The frame of a spraying drone is a flat box of two plates. Upright walls close its long sides and tie the plates together; this is one such wall.

- The plates are 2 mm thick, with 50 mm between their inner faces.
- Each plate has two slots for the wall, 20.2 × 1.8 mm, centred 55 mm to either side of the wall's middle.
- Arm clamps limit the length: 89 mm from the middle one way, 86.9 mm the other. Which way is which changes from corner to corner, and one part must fit all four.
- Nothing may stand out beyond the plates' outer faces.
- Load: up to 231 N of rotor lift, as shear between the plates.
- The top plate is lowered on to all the walls at once.
- Outdoors, with pesticide and washing.
- 1,200 a year.

A flat blank with tabs does the whole job, so it is laser cut from 1.5 mm 6061-T6, tumbled and anodised. There is nothing to bend.

The body is 172 × 50 mm and symmetrical. Its 86 mm each way stays inside the shorter of the two limits, so the same wall fits all four corners either way round.

Two tabs on each long edge, 20 mm wide and 2 mm high, fill the plates' thickness and end flush with their outer faces. In the 1.8 mm slots they leave 0.15 mm on each side for adhesive, which holds the wall without screws. Even if one wall took all of the 231 N, its two tabs would see 231 / 60 mm² = 4 MPa, so thicker sheet would only add weight.

The corners of the tabs are bevelled by 1 mm, which guides the top plate along the wall when it comes down. Across the wall the tabs are square, with only 0.15 mm to spare on each side, and a wall that leans by half a degree is already 0.4 mm out at the top. So the top plate goes on while the adhesive in the bottom plate is still soft, and each wall is steered into its slots by hand from outside.

The part in build123d (millimetres):

```python
"""Side wall."""

from build123d import *

SHEET = 2
GAP = 50  # between the two plates
WALL_LENGTH = 172  # its ends stay clear of the arm clamps
WALL_TAB = 20
WALL_TAB_AT = 55
WALL_TAB_LEAD = 1
WALL_SHEET = 1.5

with BuildPart() as wall:
    with BuildSketch() as blank:
        Rectangle(WALL_LENGTH, GAP)
        with Locations((-WALL_TAB_AT, 0), (WALL_TAB_AT, 0)):
            Rectangle(WALL_TAB, GAP + 2 * SHEET)
        chamfer(blank.vertices().filter_by(lambda v: abs(v.Y) > GAP / 2 + 1), WALL_TAB_LEAD)
    extrude(amount=WALL_SHEET)

result = wall.part
```
